Inside a robot's welded 5052 aluminium frame, an equipment tray hangs over the battery by its four corners. Each corner needs a support.

- Datum: the upright corner line where bulkhead and side plate meet, at the level of the tray's underside.
- The tray's M5 screw comes down 19 mm from the bulkhead and 9 mm from the side plate.
- The bulkhead is 7.94 mm thick, and may be slotted within 12 mm of the side plate.
- The battery is raised past the support from below; its flank is 20 mm from the side plate.
- The tray has a skirt 33 mm from the bulkhead.
- Worst load: 85 N upward at the screw, when the battery jumps on a bump.
- The tray comes out for service.
- 600 a year.

A block of 8 mm plate does this job without a bend or a nut. It is laser-cut from 5052, which welds to the frame, and tapped M5 right through: 7.94 mm of thread is 1.6 diameters, enough for a screw that is undone in service. In 3 mm sheet the thread would have under four turns.

A tab, 11 mm wide and as long as the bulkhead is thick, goes into a slot there. It sets height and position before welding. The upward 85 N at 19 mm gives 1.6 N m at the tab's root, or 14 MPa in its 11 x 7.94 mm section.

The ledge reaches 28 mm from the bulkhead, which leaves 5 mm to the tray's skirt. It is 17 mm wide, so the battery passes with 3 mm to spare. The two corners at its free end are rounded by 3 mm.

The part in CadQuery (millimetres):

```python
"""Tray ledge. The origin is on the corner line at mid-thickness, 3.97 mm below the tray's underside; x points into the bulkhead, y into the side plate."""

import cadquery as cq

PLATE = 7.94
LEDGE = (28, 17)
LEDGE_TAB = 11
LEDGE_TAP = (-19, -9)
LEDGE_TAP_D = 5

ledge = (
    cq.Workplane("XY")
    .polyline([(-LEDGE[0], 0), (-LEDGE[0], -LEDGE[1]), (0, -LEDGE[1]), (0, -LEDGE_TAB), (PLATE, -LEDGE_TAB), (PLATE, 0)])
    .close()
    .extrude(PLATE / 2, both=True)
    .edges("|Z and <X")
    .fillet(3)
    .faces(">Z")
    .workplane(origin=(0, 0, 0))
    .pushPoints([LEDGE_TAP])
    .hole(LEDGE_TAP_D)
)

result = ledge
```
